- Job: the palm side of a finger stall in an exercise glove. It holds the fingertip against the actuator on the finger's back.
- Sixty thousand a year: three alike in each glove, for index, middle and ring finger.
- Finger: 18 to 20 mm wide, entering from the open end.
- Datum: the underside of the stall's back, at the middle of the open end. That back is flat, 22 mm wide and 51 mm long, with a half-round tip. The pocket joins it round both sides and the tip; the needle row lies 3 mm from the edge.
- An elastic band, 19.5 mm inside, continues the pocket toward the hand.
- Neighbouring fingers lie close, so nothing may stand out beyond the back's 22 mm.
- When the finger is pulled open, up to 6 N acts near the tip. Sweat and skin contact.

A finger is round and the stall's back is flat, so the pocket has to turn from one to the other and close over a domed tip. Cut flat, it would need gathers just where the fingertip presses. I heat-set 1 mm fabric laminate over a finger last instead, whose shoulder forms the flange in the same step.

The inside is 18 mm across, snug on the smallest finger, and stretches for a 20 mm one. The flange is 4.5 mm wide, which leaves 1.5 mm of cloth inside the needle row. From there the cloth flares round a 1 mm radius into the belly. The belly is 20 mm wide outside, and 22 mm when a 20 mm finger stretches it, so it stays within the 22 mm of the back, though then with nothing to spare, and doesn't rub the next finger. It hangs about 21 mm below the back.

The tip is the same section turned through a half circle, so the seam keeps one flange width all the way round. The formed cloth slides off the last lengthwise, tip first. Its section is the same all along up to the tip, so the neck, 9 mm wide inside, needn't stretch over the 18 mm belly.

CAD program (FreeCAD, mm):

```python
"""Long pocket. The palm side of a stall, with the flange that the seam bites"""

import math
import FreeCAD as App
import Part
from FreeCAD import Vector

POCKET_T = 1
STALL_W, FLANGE_W, FLARE_R, FLARE_L = 22, 4.5, 1, 1.2
LONG_STALL = 51
FINGER_D = 18
EDGE = STALL_W / 2


def flare_angle(bore):
    """How far the cloth turns from its flange before it goes round a finger."""
    reach = bore / 2 + POCKET_T + FLARE_R
    return 180 - math.degrees(math.atan2(FLARE_L, reach) + math.asin((EDGE - FLANGE_W) / math.hypot(FLARE_L, reach)))


def center_arc(center, radius, start, end):
    """An arc in the YZ plane, between two angles in degrees from Y."""
    points = []
    for angle in (start, (start + end) / 2, end):
        a = math.radians(angle)
        points.append(center + Vector(0, radius * math.cos(a), radius * math.sin(a)))
    return Part.Arc(*points).toShape()


def finger_section(bore, whole):
    """Half of a pocket's section across X, or the whole of it: the flange lies flat under the stall's back, and the cloth bellies out below it."""
    angle, root = flare_angle(bore), Vector(0, EDGE - FLANGE_W, -POCKET_T - FLARE_R)
    drop = math.sqrt((bore / 2 + POCKET_T + FLARE_R) ** 2 + FLARE_L ** 2 - root.y ** 2)
    center = Vector(0, 0, root.z - drop)
    belly_end = -90 - angle if whole else -90

    flares, bellies, lines = [], [], []
    for inset in (0, POCKET_T):
        flare = center_arc(root, FLARE_R + inset, 90, 90 + angle)
        belly = center_arc(center, bore / 2 + POCKET_T - inset, angle - 90, belly_end)
        flares.append(flare)
        bellies.append(belly)
        lines.append(Part.makeLine(flare.valueAt(flare.LastParameter), belly.valueAt(belly.FirstParameter)))

    flange = [
        Part.makeLine(Vector(0, root.y, -POCKET_T), Vector(0, EDGE, -POCKET_T)),
        Part.makeLine(Vector(0, EDGE, -POCKET_T), Vector(0, EDGE, 0)),
        Part.makeLine(Vector(0, EDGE, 0), Vector(0, root.y, 0)),
    ]
    side = [lines[0], flares[0]] + flange + [flares[1], lines[1]]

    edges = [bellies[0]] + side + [bellies[1]]
    if whole:
        edges += [e.mirror(Vector(0, 0, 0), Vector(0, 1, 0)) for e in reversed(side)]
    else:
        bottom = center.z - bore / 2
        edges.append(Part.makeLine(Vector(0, 0, bottom), Vector(0, 0, bottom - POCKET_T)))
    return Part.Face(Part.Wire(edges))


length = LONG_STALL
bore = FINGER_D

straight = finger_section(bore, True).extrude(Vector(length - EDGE, 0, 0))
tip = finger_section(bore, False).revolve(Vector(0, 0, 0), Vector(0, 0, -1), 180)
tip.translate(Vector(length - EDGE, 0, 0))

result = straight.fuse(tip).removeSplitter()
Part.show(result)
```
